Between the winding knob and the shaft of a toy's spring motor, something must give way before a child's hand does damage. This part does that.

- Shaft: a 4 mm square, 5.6 mm long.
- Knob: a ring of 16 mm inner radius around it, with twelve notches 1.6 mm deep. Each has a driving face 10 degrees off radial and, on the other side, a ramp back to the ring, 26 degrees on. Seen from outside, the knob winds clockwise.
- Axial room: 6.2 mm between motor case and knob.
- It must always pass the 0.21 N m that winds the spring full, and let go near 0.4 N m.
- Turned the wrong way, it should click over at 0.15 to 0.35 N m.
- It runs dry, and must spring back after thousands of slips.
- 50,000 a year.

Two different slipping torques from one piece suggest sprung arms with one-sided noses. Acetal bends often without tiring and slides dry, so hub, arms and noses are a single moulding.

Four arms fit twelve notches, so all drop in at once. Each starts from a 3.2 mm spoke and curves round for about 78 degrees, 1.5 mm thick and 5.6 mm wide. The noses reach 1.4 mm into the notches.

In winding, the steep face pulls each arm away from its root. Near 0.4 N m, with 0.4/(4 × 0.0167) = 6 N on each nose, the pull should tighten the curve enough to draw the nose inward and out. The other way, the ramp simply presses the nose in, so less torque is needed. Both values are estimates; first mouldings will show whether the arm's thickness must change.

As a nose is drawn out in winding, the arm's free end moves about 1 mm toward the next spoke. With an end 0.5 mm longer the gap there would be only 1.0 mm, and if they touched, the clutch would let go well above 0.4 N m. So the arm ends close behind its nose, 1.5 mm from the spoke.

The inner corner where arm meets spoke has a 1 mm radius, since the bending is greatest there. The square hole is 3.92 mm, a press fit, with a lead-in.

The part in build123d (millimetres):

```python
"""Slip clutch. Four sprung arms carry the winding torque. They jump a notch at about 0.4 N m, well after the spring is wound solid;
turned the wrong way, the knob clicks over them at about 0.25 N m.
Z runs along the shaft from the knob toward the motor, whose case starts at Z = -19.7."""

from math import atan2, cos, degrees, hypot, pi, radians, sin, tan
from build123d import *

DRAFT = 1
TIGHT = 0.08
LEAD_IN = 0.3
END_PLAY = 0.2
CLUTCH_Z = (-25.7, -20.1)
CLUTCH_R = 16
CLUTCH_DEPTH = 1.4
CLUTCH_FLANK = 80
CLUTCH_ARMS, CLUTCH_ARM_T, CLUTCH_SPOKE_W, CLUTCH_ROOT_ANGLE, CLUTCH_NOSE_ANGLE, CLUTCH_NOSE_W = 4, 1.5, 3.2, 51, 120, 1.3
PAWL_HUB_D = 11
ARBOR_SQUARE = 4


def polar(radius, angle, about=(0, 0)):
    return about[0] + radius * cos(radians(angle)), about[1] + radius * sin(radians(angle))


def bearing(point, about=(0, 0)):
    return degrees(atan2(point[1] - about[1], point[0] - about[0]))


def outline(*corners, r=0, inset=0):
    """A polygon; a corner's third number is its radius."""
    with BuildSketch() as sketch:
        Polygon(*[corner[:2] for corner in corners], align=None)
        for x, y, *own in corners:
            if radius := own[0] if own else r:
                fillet(sketch.vertices().sort_by_distance((x, y, 0))[0], radius)
        if inset:
            offset(amount=-inset, kind=Kind.INTERSECTION)
    return sketch.sketch


def slab(x0, x1, y0, y1, r=0):
    return outline((x0, y0), (x1, y0), (x1, y1), (x0, y1), r=r)


def flats(across, sides=4, at=(0, 0)):
    """A square or hexagon, by its size across the flats."""
    return outline(*[polar(across / 2 / cos(pi / sides), (k + 0.5) * 360 / sides, at) for k in range(sides)])


def pad(sketch, start, end, taper=DRAFT, on=Plane.XY, mode=Mode.ADD):
    """Extrudes a sketch from one level to another; it narrows by the taper on the way."""
    for face in sketch.faces():
        with BuildPart(mode=Mode.PRIVATE) as feature:
            extrude(face, amount=end - start, dir=(0, 0, 1))
            if taper:
                draft(feature.faces().filter_by(Axis.Z, reverse=True), Plane.XY, taper if end > start else -taper)
        add(on.offset(start).location * feature.part, mode=mode)


def pocket(sketch, start, end, taper=DRAFT, on=Plane.XY):
    pad(sketch, start, end, taper, on, Mode.SUBTRACT)


def clutch_flank(depth, width, shift=0):
    """Foot and top of the steep flank on which the winding bears, and the end of the flat that follows; the notch lies on +X."""
    top = shift + depth / tan(radians(CLUTCH_FLANK))
    return [(CLUTCH_R, shift), (CLUTCH_R + depth, top), (CLUTCH_R + depth, top + width)]


def sprung_arm(radius, thickness, start, end):
    """A curved arm between two angles."""
    with BuildSketch() as sketch:
        with BuildLine():
            inner, outer = (ThreePointArc(*[polar(radius + side * thickness / 2, angle) for angle in (start, (start + end) / 2, end)]) for side in (-1, 1))
            Line(inner @ 0, outer @ 0)
            Line(inner @ 1, outer @ 1)
        make_face()
    return sketch.sketch


outer = CLUTCH_R - LEAD_IN
radius = outer - CLUTCH_ARM_T / 2
foot, top, back = clutch_flank(CLUTCH_DEPTH, CLUTCH_NOSE_W, END_PLAY)
# The arm ends close behind its nose, so that it stays clear of the next spoke when the nose is drawn out
nose = [(radius, foot[1] - (CLUTCH_R - radius) / tan(radians(CLUTCH_FLANK))), top, back, (radius, back[1] + 0.5)]
with BuildPart() as clutch:
    with BuildSketch(Plane.XY.offset(CLUTCH_Z[0])) as plan:
        Circle(PAWL_HUB_D / 2)
        with PolarLocations(0, CLUTCH_ARMS):
            add(Rot(Z=CLUTCH_ROOT_ANGLE) * slab(0, outer - 0.2, -CLUTCH_SPOKE_W / 2, CLUTCH_SPOKE_W / 2, 0.8))
            add(sprung_arm(radius, CLUTCH_ARM_T, CLUTCH_ROOT_ANGLE, CLUTCH_NOSE_ANGLE + bearing(nose[-1])))
            add(Rot(Z=CLUTCH_NOSE_ANGLE) * outline(*nose))
        fillet([corner for corner in plan.vertices() if abs(hypot(corner.X, corner.Y) - outer + CLUTCH_ARM_T) < 0.01 and abs(bearing((corner.X, corner.Y)) % 90 - CLUTCH_ROOT_ANGLE - 6) < 3], 1)
        add(flats(ARBOR_SQUARE - TIGHT), mode=Mode.SUBTRACT)
    extrude(amount=CLUTCH_Z[1] - CLUTCH_Z[0])
    pocket(flats(ARBOR_SQUARE + 2 * LEAD_IN), CLUTCH_Z[1], CLUTCH_Z[1] - 2 * LEAD_IN, 45)

result = clutch.part
```
